This shaft takes 6 N m from a robot's turn motor, down through a hollow shaft of 30 mm bore, to a belt pulley. Heights count from its lower end, which enters the pulley by 3 mm and takes four M3 screws and a 3 mm dowel on 17.5 mm, 45° from the motor's key; two 25 x 32 x 4 mm bearings lie from 11 to 19 mm and are clamped from below, a 25 x 41 x 8 mm bearing stands from 108.2 to 116.2 mm, then a rotor up to 138 mm, with an 8 x 5 x 16 mm key, 1.9 mm proud, centred at 125 mm, an 18 mm sleeve and a 12 mm nut, M25 x 1.5. The belt pulls 220 N at 5.5 mm below the end, and the space above is pumped to 1e-7 mbar through the shaft; 300 a year.

Bearings go on from both ends, so the shaft is thickest in the middle: 28 mm between two 25 mm ends. The steps are 1.5 mm high and stop the bearings at 19 and 108.2 mm, and the body keeps 1 mm to the hollow shaft round it. The belt bends it with 220 x 0.0205 = 4.5 N m at the lower bearings, which is only about 3 MPa.

The bore is the pumping way. It is 12 mm wide, but 10 mm in the lowest 70 mm, where the M3 threads stand in the end face. There they have 2.25 mm of metal on both sides; with a 12 mm bore it would be 1.25 mm on the inside.

The keyway is 3.1 mm deep and leaves 3.4 mm to the bore. I turn the shaft from 304, which needs no coating in vacuum. Both bearing seats are ground between centres, so they run true to each other.

The model, in build123d:

```python
"""Inner shaft. z = 0 at the end that carries the shoulder pulley. The levels (_Z), save STACK_Z, count from 21 mm above that end."""

import math
from collections import namedtuple
from build123d import *

Bearing = namedtuple("Bearing", "bore outside width balls", defaults=[0])
Groove = namedtuple("Groove", "width depth")
Nut = namedtuple("Nut", "thread outside face width")
Screws = namedtuple("Screws", "standard d length places thread_depth vented", defaults=[0, False])
FIT = 0.04
PRESS_SEAT = {3: 2.98, 4: 3.97, 8: 7.97}  # reamers for pressed pins: under size by twice the hole's tolerance or more
EDGE = 0.5
LEAD_IN = 1  # chamfer on which the nut starts
CAP_SCREW = "ISO4762"
PITCH = {2: 0.4, 2.5: 0.45, 3: 0.5, 4: 0.7, 5: 0.8}
DOWEL_D = 3
DOWEL_SINK = 5
DRILL_POINT = 140
REAM_STOCK, REAM_RUN = 0.2, 0.6  # a reamed hole is drilled this much smaller and deeper
THREAD_RELIEF, GRINDING_RELIEF = Groove(3, 1.15), Groove(1.5, 0.2)  # as deep as those of DIN 76 and DIN 509, but narrower and square
TOP_Z = 164
ROOM_H = 40  # height of each stator's room
COVER_T = 17
WEB_Z = 85
WEB_T = 10
COVER_Z = TOP_Z - COVER_T
TURN_Z = COVER_Z - ROOM_H
STACK_Z = 6
YOKE_WEB_T = 5
YOKE_LIP = 1
MIDDLE_BEARING = Bearing(25, 41, 8, balls=15)
CLAMP_GAP = 0.2  # the middle bearing stands proud of the web by more than the tolerances of its width and its seat
NOSE_BEARING = Bearing(25, 32, 4, balls=21)
NOSE_Z = -10
MIDDLE_NUT = Nut(25, 38, 33, 12)
NUT_PITCH = 1.5
NUT_TRAVEL = 1  # thread left under a tight nut
ROTOR_SPACER_H = 18  # lifts the inner nut out of the turn rotor's cup, where spanner and key reach it
INNER_D = 28
INNER_BORE, INNER_BORE_L, TAIL_BORE = 10, 70, 12  # the stepped bore joins the rotor space to the first link's room
KEY_W = 8
KEY_H = 5
KEY_L = 16
KEY_SHAFT_DEPTH = 3.1
KEY_Z = 104
WEB_TOP_Z = WEB_Z + WEB_T
TURN_STACK_Z = TURN_Z + STACK_Z
TURN_WEB_Z = TURN_STACK_Z - YOKE_LIP + YOKE_WEB_T
MIDDLE_NUT_Z = TURN_WEB_Z + ROTOR_SPACER_H
CLAMP_Z = WEB_TOP_Z + CLAMP_GAP
MIDDLE_BEARING_Z = CLAMP_Z - MIDDLE_BEARING.width
NOSE_TOP_Z = NOSE_Z + 2 * NOSE_BEARING.width
MIDDLE_THREAD_Z = (MIDDLE_NUT_Z - NUT_TRAVEL, MIDDLE_NUT_Z + MIDDLE_NUT.width + NUT_PITCH)
PULLEY_HUB_Z = -18
PULLEY_PILOT_H = 3
PULLEY_CIRCLE = 17.5
INNER_END_Z = PULLEY_HUB_Z - PULLEY_PILOT_H


def polar(r, angle):
    return r * math.cos(math.radians(angle)), r * math.sin(math.radians(angle))


def circle(d, count, first=0):
    return [polar(d / 2, first + 360 * k / count) for k in range(count)]


PULLEY_SCREWS = Screws(CAP_SCREW, 3, 12, circle(PULLEY_CIRCLE, count=4), thread_depth=8.5, vented=True)
PULLEY_DOWEL = polar(PULLEY_CIRCLE / 2, 45)
DOWNWARD = (Align.CENTER, Align.CENTER, Align.MAX)
FLIP = Rot(180, 0, 0)


def underside(z):
    """A face that looks down."""
    return Pos(0, 0, z) * FLIP


def on(face, points):
    return [Pos(point) * face for point in points]


def half_section(*corners):
    """The half section of a turned piece from its corners (diameter, z) or (diameter, z, chamfer)."""
    spots = [Vector(c[0] / 2, c[1]) for c in corners]
    points = []
    for k, (corner, spot) in enumerate(zip(corners, spots)):
        neighbours = spots[k - 1], spots[(k + 1) % len(spots)]
        points += [spot + (n - spot).normalized() * corner[2] for n in neighbours] if len(corner) == 3 else [spot]
    with BuildSketch(Plane.XZ) as section:
        Polygon(*points, align=None)
    return section.sketch


def relief(d, z, groove):
    """Corners, going up from z, of a groove in which a grinding wheel or a threading tool runs out."""
    root = d - 2 * groove.depth
    return (root, z), (root, z + groove.width), (d, z + groove.width)


def nut_thread(d, start, end):
    """Corners, going up, of a lock nut's thread with its relief."""
    groove = start - THREAD_RELIEF.width
    return (d, groove), *relief(d, groove, THREAD_RELIEF), (d, end, LEAD_IN)


def drilled(face, points, d, depth):
    with Locations(*on(face, points)):
        Cylinder(d / 2, depth, align=DOWNWARD, mode=Mode.SUBTRACT)


def tapped(face, screws):
    """Blind threads, with the tap drill three pitches deeper."""
    drilled(face, screws.places, screws.d, screws.thread_depth)
    drilled(face, screws.places, screws.d - PITCH[screws.d], screws.thread_depth + 3 * PITCH[screws.d])


def reamed(face, points, d, depth):
    drilled(face, points, d, depth)
    drilled(face, points, round(d) - REAM_STOCK, depth + REAM_RUN)


def dowel_seat(face, points, d=DOWEL_D, depth=DOWEL_SINK):
    reamed(face, points, PRESS_SEAT[d], depth)


def key_seat():
    """The floor of the inner shaft's keyway."""
    with BuildSketch(Plane.YZ.offset(MIDDLE_BEARING.bore / 2 - KEY_SHAFT_DEPTH)) as seat:
        with Locations((0, KEY_Z - INNER_END_Z)):
            SlotOverall(KEY_L, KEY_W, rotation=90)
    return seat.sketch


seat, body = MIDDLE_BEARING.bore, INNER_D - FIT
nose, shoulder, start, end = (z - INNER_END_Z for z in (NOSE_TOP_Z, MIDDLE_BEARING_Z, *MIDDLE_THREAD_Z))
groove = nose - GRINDING_RELIEF.width
cone = (TAIL_BORE - INNER_BORE) / 2 / math.tan(math.radians(DRILL_POINT / 2))
with BuildPart() as shaft:
    revolve(half_section(
        (INNER_BORE, 0, EDGE), (NOSE_BEARING.bore, 0, EDGE), (NOSE_BEARING.bore, groove), *relief(NOSE_BEARING.bore, groove, GRINDING_RELIEF),
        (body, nose, EDGE), (body, shoulder), *relief(seat, shoulder, GRINDING_RELIEF), *nut_thread(seat, start, end),
        (TAIL_BORE, end, EDGE), (TAIL_BORE, INNER_BORE_L), (INNER_BORE, INNER_BORE_L - cone)), Axis.Z)
    extrude(key_seat(), KEY_H, mode=Mode.SUBTRACT)
    tapped(underside(0), PULLEY_SCREWS)
    dowel_seat(underside(0), [PULLEY_DOWEL])

result = shaft.part
```
